The eye ends the piston rod of a 40 mm hydraulic cylinder and hinges it on a pin.

- Datum: the pin's centre. The rod's shoulder is 50 mm away; from it an M16 × 1.5 stud, 22 mm long, reaches toward the pin.
- The pin is 20 mm. It runs in a pressed composite bush, 23 mm outside and 25 mm long.
- The fork's gap is 26 mm wide, and its floor is 23 mm from the pin's centre.
- At the relief valve's setting the rod pushes with 28.9 kN and pulls with 20.2 kN.
- The joint swings slowly, outdoors in salt spray.
- Four are made a year.

Everything about this piece fits into one plate thickness. The fork takes 26 mm, so I cut the eye from 25 mm S355 and leave 0.5 mm each side. Rolled plate may come more than 1 mm too thick, and would then not enter the fork: measure it first, and mill anything above 25.5 mm down to 25 mm. The bush then has its full length, and the push gives it 28.9 kN / (20 × 25 mm²) = 58 MPa.

The end is round, with a 20 mm radius. It clears the fork's floor by 3 mm however far it swings. Beside the 23 mm bore, 8.5 mm of steel remain on each side. In the pull they carry 20.2 kN on 425 mm², or 47 MPa.

The shank is 32 mm wide. Its M16 × 1.5 thread is 24 mm deep, so the stud never bottoms and the rod's shoulder seats on the end face. In the plate's thickness 4.5 mm remain beside the thread. A laser cut through 25 mm is too rough and slanted to seat the rod's shoulder, so the end face is cut with 1 mm to spare and milled square to the thread, 50 mm from the pin's centre. Besides that, only the bore is reamed and the thread tapped. Zinc protects the rest.

The model, in CadQuery:

```python
"""Large rod eye, lying flat: the pin's axis is z, the shank points to -y, and z = 0 is one face, 12.5 mm from the pin's centre."""

from math import acos, atan2, cos, hypot, sin
import cadquery as cq

bush = 23
eye_w, eye_r, eye_len = 25, 20, 50
thread, stud = 16, 22
pitch = 1.5

half = eye_r - 4

# Where the shank's side runs tangent into the eye
a = atan2(eye_len, -half) - acos(-eye_r / hypot(half, eye_len))
x, y = eye_r * cos(a), eye_r * sin(a)

eye = (
    cq.Workplane("XY")
    .moveTo(-half, -eye_len)
    .lineTo(half, -eye_len)
    .lineTo(x, y)
    .threePointArc((0, eye_r), (-x, y))
    .close()
    .extrude(eye_w)
    .cut(cq.Workplane("XY").circle(bush / 2).extrude(eye_w))
)

# A blind thread, with the core hole three pitches deeper.
depth = stud + 2
shank_end = cq.Workplane("XZ", origin=(0, -eye_len, eye_w / 2))
eye = eye.cut(shank_end.circle(thread / 2).extrude(-depth))
eye = eye.cut(shank_end.circle((thread - pitch) / 2).extrude(-(depth + 3 * pitch)))

result = eye
```
